A sweeper's roller hangs in a cradle. This is its left arm, which also carries the drive motor.

Datum: the cradle's pivot; distances back and down.
- Pivot pin: 16 mm. A 42 mm cross tube is welded to the inner face 90 ahead, 15 down.
- Roller axis: 260 back, 160 down. Its flange bearing is held by two M10 × 25 bolts, 45 each side of the axis, through a 12 mm flange. Ring and shaft need a 36 mm hole.
- Motor on the inner face: axis 30 ahead, 135 down, shaft 19 mm, four M8 screws at ±44. It must slide 25 mm forward to tension the belt and 15 back to fit it.
- Belt guard: three M6 posts, at 45 back, 141 down; 130 back, 115 down; 130 back, 180 down.
- Raised 15°, the arm must land on a round stop, radius 20, centred 140 back and 40 up.
- The road is 330 down.
- Sideways load at the roller: 500 N.
- 100 a year.

Everything here lies in one plane, so the arm is a flat plate, laser-cut with its slots and all holes but those of the three posts. The M10 bolts set the thickness: 25 mm less the 12 mm flange leaves 13 mm of thread, so 12.7 mm plate takes them without nuts. Strength would allow less. Beside the pivot 500 N × 260 mm acts on about 165 × 12.7² / 6 = 4,440 mm³, or 29 MPa. S235 is enough, and it welds to the cross tube.

Four slots, 9.5 mm wide, let the motor move 25 mm forward and 15 back. A wider one between them clears its shaft.

The upper edge slopes down toward the roller and passes 53 mm from the pivot. That makes it meet the stop at 15.2°. The lower edge is 200 mm below the pivot. That leaves 130 mm above the road when sweeping, and over 100 when raised.

The program draws the pivot, bolt and post holes at their finished size, so the cutting file must differ from it. The pivot hole is cut at 15.5 mm and reamed, the bolt holes are cut at 8.5 mm and tapped, and the post holes are drilled 5 mm and tapped. A small hole vents the cross tube for coating.

CAD program (FreeCAD, mm):

```python
"""Left cradle arm. x: rearward, y: up from the road, z: outward from the inner face. The pivot lies at CRADLE_AT.
Reamed and tapped holes are drawn at their finished size."""

import math

import FreeCAD as App
import Part
from FreeCAD import Vector

SIDES = (1, -1)  # left, right
CLEAR = {3: 3.4, 4: 4.5, 5: 5.5, 6: 6.6, 8: 9, 10: 11, 12: 13}  # clearance holes, ISO 273
T13 = 12.7
PIVOT_D = 16
ROLLER_AT = (1050, 170)
CRADLE_AT = (790, 330)
TORQUE_AT = (700, 315)
DRIVE_AT, DRIVE_SCREW, DRIVE_TRAVEL, FLANGE_BOLT = (760, 195), 44, (-25, 15), 45  # travel: to tension the belt, and to lay it on; FLANGE_BOLT: UCFL204
BELT_POSTS = [(835, 189), (920, 215), (920, 150)]
CRADLE_HEAD = [(665, 278), (665, 360), (845, 360)]
CRADLE_TIP = [(1120, 205), (1120, 135)]


def corners(x, y):
    return [(a * x, b * y) for a in SIDES for b in SIDES]


def outline(points, radius):
    """A polygon with rounded corners."""
    points = [Vector(x, y, 0) for x, y in points]
    arcs = []
    for before, p, after in zip([points[-1], *points[:-1]], points, [*points[1:], points[0]]):
        u = (before - p).normalize()
        v = (after - p).normalize()
        half = u.getAngle(v) / 2
        setback = radius / math.tan(half)
        middle = p + (u + v).normalize() * (radius / math.sin(half) - radius)
        arcs.append((p + u * setback, middle, p + v * setback))
    edges = []
    for arc, following in zip(arcs, [*arcs[1:], arcs[0]]):
        edges.append(Part.Arc(*arc).toShape())
        edges.append(Part.LineSegment(arc[2], following[0]).toShape())
    return Part.Face(Part.Wire(edges))


def holes(places, diameter):
    """Round holes through the plate."""
    return [Part.makeCylinder(diameter / 2, T13, Vector(x, y, 0)) for x, y in places]


def drive_slots(places, width):
    """Slots through the plate, along which the roller's motor slides."""
    ahead, back = DRIVE_TRAVEL
    r = width / 2
    slots = []
    for y, z in places:
        x0, x1 = DRIVE_AT[0] + ahead + y, DRIVE_AT[0] + back + y
        yc = DRIVE_AT[1] + z
        a, b = Vector(x0, yc - r, 0), Vector(x1, yc - r, 0)
        c, d = Vector(x1, yc + r, 0), Vector(x0, yc + r, 0)
        wire = Part.Wire([
            Part.LineSegment(a, b).toShape(),
            Part.Arc(b, Vector(x1 + r, yc, 0), c).toShape(),
            Part.LineSegment(c, d).toShape(),
            Part.Arc(d, Vector(x0 - r, yc, 0), a).toShape(),
        ])
        slots.append(Part.Face(wire).extrude(Vector(0, 0, T13)))
    return slots


def cradle_holes():
    return holes([CRADLE_AT], PIVOT_D) + holes([TORQUE_AT], 14)  # vent


def bearing_holes():
    return holes([ROLLER_AT], 36) + holes([(ROLLER_AT[0] + s * FLANGE_BOLT, ROLLER_AT[1]) for s in SIDES], 10)


arm = outline(CRADLE_HEAD + CRADLE_TIP + [(670, 130)], 22).extrude(Vector(0, 0, T13))
arm = arm.cut(
    cradle_holes()
    + bearing_holes()
    + holes(BELT_POSTS, 6)
    + drive_slots([(0, 0)], 40)
    + drive_slots(corners(DRIVE_SCREW, DRIVE_SCREW), CLEAR[8] + 0.5)
)

result = arm
Part.show(result)
```
